A hatch of 1.1 mm formed sheet on top of an aircraft's fuselage is pushed outward along its lower edges by a foam seal, and a rib across its middle has to hold both sides in. Measured from the aircraft's middle (y) and the ground (z), the sheet's inside is an arch there with its crown at z 397, about y ±105 at z 344; it narrows slightly toward the tail. Two lengthwise strips lie at the arch's feet with their tops at z 343.5, a lengthwise rib 16 mm deep butts on the front at the crown, cables below the crown reach z 351, seal and suction push each foot with up to 20 N, and the yearly need is 120.

The rib has to be stiff in its own plane and weigh little, which suits an arch of 3 mm birch plywood, cut by laser and varnished against damp.

It is 22 mm deep, measured upright. That backs the whole end of the 16 mm lengthwise rib, and keeps the arch well above the cables. The crown is 118 mm from each foot, so 20 N bends it by at most 2.4 N m. Over 3 × 22²/6 = 242 mm³ this is 10 MPa, which plywood carries easily.

The outer edge follows the sheet's section at the rib's rear face, where the fuselage is narrower. A square-cut edge then fits through the full thickness, and glue fills the small wedge in front. The feet are cut level, 0.15 mm above the strips, so they stand on them with a glue line between.

The part in build123d (millimetres):

```python
"""Rear hatch bow."""

import functools
import math
from build123d import *

BOND = 0.15  # glue line
PLY = 3
LENGTH = 1880
NOSE_Z, THRUST_Z, CONE_R = 227, 332, 38
CONE = (CONE_R, THRUST_Z - CONE_R, THRUST_Z + CONE_R, THRUST_Z, 0)
FUSELAGE = [(0, 7, NOSE_Z - 7, NOSE_Z + 7, NOSE_Z, 0), (-10, 37, 197, 261, NOSE_Z, 0), (-37, 69, 175, 293, 229, 0.1), (-80, 98, 158, 323, 233, 0.2),
            (-150, 125, 143, 354, 238, 0.3), (-240, 144, 135, 381, 244, 0.5), (-350, 155, 130, 399, 250, 0.75), (-480, 159, 128, 410, 255, 1),
            (-680, 159, 128, 414, 258, 1), (-850, 155, 128, 410, 261, 1), (-1000, 141, 136, 404, 266, 0.95), (-1190, 114, 168, 395, 279, 0.75),
            (-1370, 87, 211, 386, 297, 0.55), (-1530, 65, 246, 379, 312, 0.4), (-1680, 50, 272, 374, 323, 0.2), (-1800, 41, 289, 371, 330, 0.05),
            (-1855, *CONE), (-LENGTH, *CONE)]
SHELL = 1.1
INSIDE = SHELL + BOND
REAR_HATCH = [(-942, 430, 0), (-978, 330, 18), (-1268, 327, 45), (-1272, 430, 0)]
REAR_BOW_XS = (-1120, -1231)
BOW_H = 22
RIM_IN = 12
WING_TE = -906


def block(x0, x1, y0, y1, z0, z1):
    return Solid.make_box(abs(x1 - x0), abs(y1 - y0), abs(z1 - z0), Plane((min(x0, x1), min(y0, y1), min(z0, z1))))


def fair(sections):
    """A smooth loft that never overshoots its sections. Each section is a closed chain of Bezier curves."""
    flat = [[v for curve in section for point in curve for v in point] for section in sections]
    steps = [math.dist(a, b) for a, b in zip(flat, flat[1:])]
    rates = [[(v - u) / h for u, v in zip(a, b)] for a, b, h in zip(flat, flat[1:], steps)]
    inner = [[3 * (g + h) / ((g + 2 * h) / p + (2 * g + h) / q) if p * q > 1e-12 else 0 for p, q in zip(a, b)] for a, b, g, h in zip(rates, rates[1:], steps, steps[1:])]
    slopes, faces = [rates[0], *inner, rates[-1]], []
    for k, h in enumerate(steps):
        net = [flat[k], [v + s * h / 3 for v, s in zip(flat[k], slopes[k])], [v - s * h / 3 for v, s in zip(flat[k + 1], slopes[k + 1])], flat[k + 1]] if inner else flat
        at = 0
        for curve in sections[0]:
            faces.append(Face.make_bezier_surface([[tuple(row[at + 3 * i:at + 3 * i + 3]) for i in range(len(curve))] for row in net]))
            at += 3 * len(curve)
    caps = [Face(Wire([Edge.make_bezier(*curve) for curve in sections[k]])) for k in (0, -1)]
    return Solid(Shell(faces + caps)).fix()


def oval(x, half, bottom, top, widest, full):
    """A section across x, fuller below its widest line than above it."""
    above, below = 0.552 + 0.07 * full, 0.552 + 0.16 * full
    quarters = ((1, top, 1, above), (1, bottom, -1, below), (-1, bottom, 1, below), (-1, top, -1, above))
    return [[(x, side * half * a, widest + (z - widest) * b) for a, b in [(0, 1), (k, 1), (1, k), (1, 0)][::way]] for side, z, way, k in quarters]


@functools.cache
def fuselage(wall=0.0):
    """The fuselage's outer form, or the room wall inside it, which runs out at the tail."""
    rows = [(-wall, *FUSELAGE[0][1:])]
    for before, row, after in zip(FUSELAGE, FUSELAGE[1:-2], FUSELAGE[2:]):
        side, bottom, top = (wall * math.hypot(1, (after[i] - before[i]) / (after[0] - before[0])) for i in (1, 2, 3))
        rows.append((row[0], row[1] - side, row[2] + bottom, row[3] - top, row[4], row[5] * (1 + wall / row[1])))
    cone = (CONE_R - wall, THRUST_Z - CONE_R + wall, THRUST_Z + CONE_R - wall, THRUST_Z, 0)
    return fair([oval(*row) for row in [*rows, (FUSELAGE[-2][0], *cone), (-LENGTH - 2 * bool(wall), *cone)]])


def slice_of(body, plane):
    return (body & Face.make_rect(4000, 4000, plane)).faces()[0]


def rim_place(corners, edge):
    """Inside a hatch's front or lower edge: x runs along it from their corner, z into the hatch."""
    before, corner, after = (Vector(x, 0, z) for x, z, _ in corners[-4:-1])
    along, side = (before - corner, 1) if edge == "front" else (after - corner, -1)
    return Plane(corner, along, along.cross(Vector(0, side, 0))).offset(RIM_IN).location


def over_rails(corners):
    return rim_place(corners, "lower") * block(-100, 500, -200, 200, PLY + BOND, 200)


corners = REAR_HATCH
x = REAR_BOW_XS[0]

section = slice_of(fuselage(INSIDE), Plane.YZ.offset(x + PLY / 2 if x > WING_TE else x - PLY / 2))
section = Pos(x - section.center().X, 0, 0) * section
with BuildPart() as bow:
    extrude(section, PLY / 2, both=True)
    extrude(Pos(0, 0, -BOW_H) * section, PLY, both=True, mode=Mode.SUBTRACT)
    split(bisect_by=Plane.XY.offset((bow.part - over_rails(corners)).bounding_box().max.Z))

result = bow.part
```
